When a flail's head is raised for transport, or for someone to work beneath it, a spring bolt has to lock it to the vehicle's hull. The bolt's body has an M24 × 2 thread 14 mm long, and its axis must lie 85 mm from the head's pivot axis and parallel to it; the head offers a steel shoulder 98 mm in diameter and 10 mm wide on that pivot, and the hull carries the matching eye, whose middle lies 19 mm further inward than the shoulder's. The head's weight turns it with up to 325 N m, all of which the lock may have to hold, outdoors and in mud. 20 are needed a year.

At 85 mm from the axis, 325 N m becomes a force of 3.8 kN on the bolt. I take it with a short lever of 8 mm S355, laser-cut and welded to the shoulder; at 8 mm it stays within the shoulder's 10 mm width.

The lever's foot is hollowed to the shoulder's 98 mm diameter and spreads toward 72 mm, which gives a long weld. From there it narrows to a round head of 21 mm radius, with 9 mm of steel round the thread. Where it leaves the shoulder it is about 55 mm wide: 3,800 × 36 N mm over 4,030 mm³ bends it to some 34 MPa. The eye lies 20 mm to one side of the lever's middle, which also twists it, with a shear stress of about 70 MPa. The M24 × 2 hole is tapped right through, which gives four full turns, and the bolt's body screws straight in without a bracket.

CAD program (CadQuery, mm):

```python
"""Lock lever. The bolt's axis is z, and the head's pivot axis lies at x = 85. z = 0 is the outer face, flush with the shoulder's; z points inward, to the hull."""

import math
import cadquery as cq


def sin(a):
    return math.sin(math.radians(a))


def cos(a):
    return math.cos(math.radians(a))


def polar(r, a, centre=(0, 0)):
    return centre[0] + r * cos(a), centre[1] + r * sin(a)


def bearing_of(p, q):
    """The direction from p to q, in degrees."""
    return math.degrees(math.atan2(q[1] - p[1], q[0] - p[0]))


SHOULDER_D = 98
LOCK_R = 85
LOCK_LUG_R = 21
LOCK_FOOT = 36
LOCK_LEVER_T = 8
LOCK_THREAD = (24, 2, 14)


def lug_outline(r, tail, half, bore):
    """A round head at the origin whose flanks run to a foot, 2 x half wide, at x = tail."""
    touch = bearing_of((0, 0), (tail, half)) + math.degrees(math.acos(r / math.hypot(tail, half)))
    return (
        cq.Workplane("XY")
        .moveTo(*polar(r, -touch))
        .lineTo(tail, -half)
        .lineTo(tail, half)
        .lineTo(*polar(r, touch))
        .threePointArc((-r, 0), polar(r, -touch))
        .close()
        .moveTo(0, 0)
        .circle(bore / 2)
    )


def saddled_lug(r, out, bore, tube, t, foot):
    """An eye that stands on a tube, whose axis is out from it."""
    saddle = cq.Workplane("XY").moveTo(out, 0).circle(tube / 2).extrude(t)
    return lug_outline(r, out, foot, bore).extrude(t).cut(saddle)


result = saddled_lug(LOCK_LUG_R, LOCK_R, LOCK_THREAD[0], SHOULDER_D, LOCK_LEVER_T, LOCK_FOOT)
```
